A cross slide, 364.6 mm long and 206.4 mm wide, moves sideways on an anodised aluminium plate. It needs a bearing layer under its front end and its rear end, in the 0.8 mm gap between the two.

Positions are from the slide's middle, lengthwise then sideways.

- Load: 1.4 kN on the front layer in use, 2.1 kN at proof; drag there at most 150 N in use.
- The lock screws are eased for a shift, then tightened to 3 N m each, which clamps the slide down on both layers.
- At both ends, M5 lock screws pass through at 143 / ±96.5 mm, and M6 heads sit in 11 mm recesses at 146 / ±82.6 mm.
- At the rear only, an M8 countersink, 18 mm across, lies at 155.6 / 0 mm.
- The M6 and M8 screws are fitted from below and the M5 screws from above, after the layer is on.
- At the rear, a key's groove begins 169 mm from the middle and must stay open.
- 15 to 60 °C, wiped with isopropanol and water. No oil.
- 120 a year, two in each slide.

Dry sliding at low drag points to PTFE slideway sheet. At a friction of 0.1, the front strip drags 1400 x 0.1 = 140 N. The sheet is 0.8 mm thick, which fills the gap, and it is glued to the slide.

Each strip is 38 x 204 mm and lies 130 to 168 mm from the slide's middle, so it stops 1 mm short of the key's groove. Less its holes it has about 7200 mm² of face, and the average pressure at proof load is 2100/7200 = 0.3 MPa with the lock screws eased. Tightened, the two through each strip add about 2 x 3/(0.2 x 0.005) = 6000 N, which makes it 8100/7200 = 1.1 MPa. Slideway sheet bears that too.

The holes are 6.6, 12 and 19 mm, each about 1 mm larger than the hole or recess above it, so a strip glued slightly out of place still lets the screws in. The rear strip's pattern, turned half round, also matches the front. I therefore use one part at both ends and accept a spare 19 mm hole in front.

It is a flat outline with square corners, routed from sheet, which needs no die at this quantity.

CAD program (OpenSCAD, mm):

```openscad
// Slide liner, drawn as the rear strip: the origin is the strip's middle,
// 149 mm behind the slide's middle, and +x is toward the front.

$fn = 96;

PLATE = 12.7;  // thickness of the walls that the M6 screws hold on the slide
CLEAR_M6 = 6.6;
CBORE_M6 = 11;
CSK_M8 = 18;  // countersink
LINER = 0.8;
LEDGE_Y = 96.5;
LOCK_X = 143;
LINER_X = 149;
LINER_L = 204;
LINER_W = 38;
HOUSE_W = 177.8;
WALL_Y = (HOUSE_W - PLATE) / 2;
WALL_X = -146;
PIVOT_X = 155.6;
ROD_X = -PIVOT_X;
eps = 0.1;

// A pair of places either side of the middle plane.
function both(x, y) = [[x, -y], [x, y]];

module holes(places, d) {
    for (p = places)
        translate([p[0] + LINER_X, p[1], -eps])
            cylinder(d = d, h = LINER + 2 * eps);
}

difference() {
    translate([-LINER_W / 2, -LINER_L / 2, 0])
        cube([LINER_W, LINER_L, LINER]);
    holes(both(-LOCK_X, LEDGE_Y), CLEAR_M6);
    holes(both(WALL_X, WALL_Y), CBORE_M6 + 1);
    holes([[ROD_X, 0]], CSK_M8 + 1);
}
```
